The crew repeats camera heights by reading a scale on the column's moving middle stage, a 170 mm square aluminium tube. The camera rises twice as far as this stage.

Requirements, measured on one tube face from its centre line and top end:

- The scale is read against the top edge of a fixed cap. That edge passes from 6 to 341 mm below the tube's top.
- Show every centimetre of camera lift, with every fifth easy to pick out.
- Rollers sweep the face out to 47 mm from the centre line; the face is flat to 81 mm.
- The cap's opening clears the face by 2 mm.
- No holes in the tube.
- Blue, to tell this stage from the next; it must survive wiping and damp.
- 40 a year.

One centimetre of camera lift is 5 mm of stage travel, so the ticks stand 5 mm apart. There are 68 over 335 mm, the stage's whole travel; at the lowest position the first tick lies 1 mm below the cap's edge. Every fifth is 14 mm long and the others 7 mm. The fives are counted from the top tick, so the long ticks reach the cap's edge at about 0, 5 and 10 cm of camera lift. Counted from the strip's foot, they would stand 10 mm lower and reach it at about 2, 7 and 12 cm.

The strip is 345 × 20 mm, which fits the 34 mm between rollers and tube corner. At 0.8 mm thick it leaves 1.2 mm to the cap. It is glued on, so the tube needs no holes.

I choose 5052 sheet, engraved and cut by laser in one set-up; that needs no tool for 40 pieces. The ticks are 0.3 mm wide and 0.3 mm deep, so wiping does not remove them, and 0.5 mm of metal remains beneath. Blue anodising gives a colour that belongs to the surface. The sheet is anodised before it goes under the laser, so the ticks show as pale bare metal on blue; bare 5052 stands damp well.

The model, in CadQuery:

```python
"""Blue scale. The origin is the middle of its foot, 347 mm below the tube's top and 70 mm from the face's centre line; y points up, x toward the tube's corner."""

import cadquery as cq

SCALE_W = 20
SCALE_L = 345
SCALE_T = 0.8
TICK = 5


def scale_ticks():
    """Height and length of each tick: one for each centimetre of lift, a long one for every fifth, counted from the top tick."""
    return [(y, 14 if k % 5 == 2 else 7) for k, y in enumerate(range(TICK, SCALE_L, TICK))]  # the top tick has k = 67


part = cq.Workplane("XY").box(SCALE_W, SCALE_L, SCALE_T, centered=(True, False, False))
for tick_length in (7, 14):
    ticks = (
        cq.Workplane("XY", origin=(0, 0, SCALE_T))
        .pushPoints([(SCALE_W / 2 - 2 - length / 2, y) for y, length in scale_ticks() if length == tick_length])
        .rect(tick_length, 0.3)
        .extrude(-0.3)
    )
    part = part.cut(ticks)

result = part
```
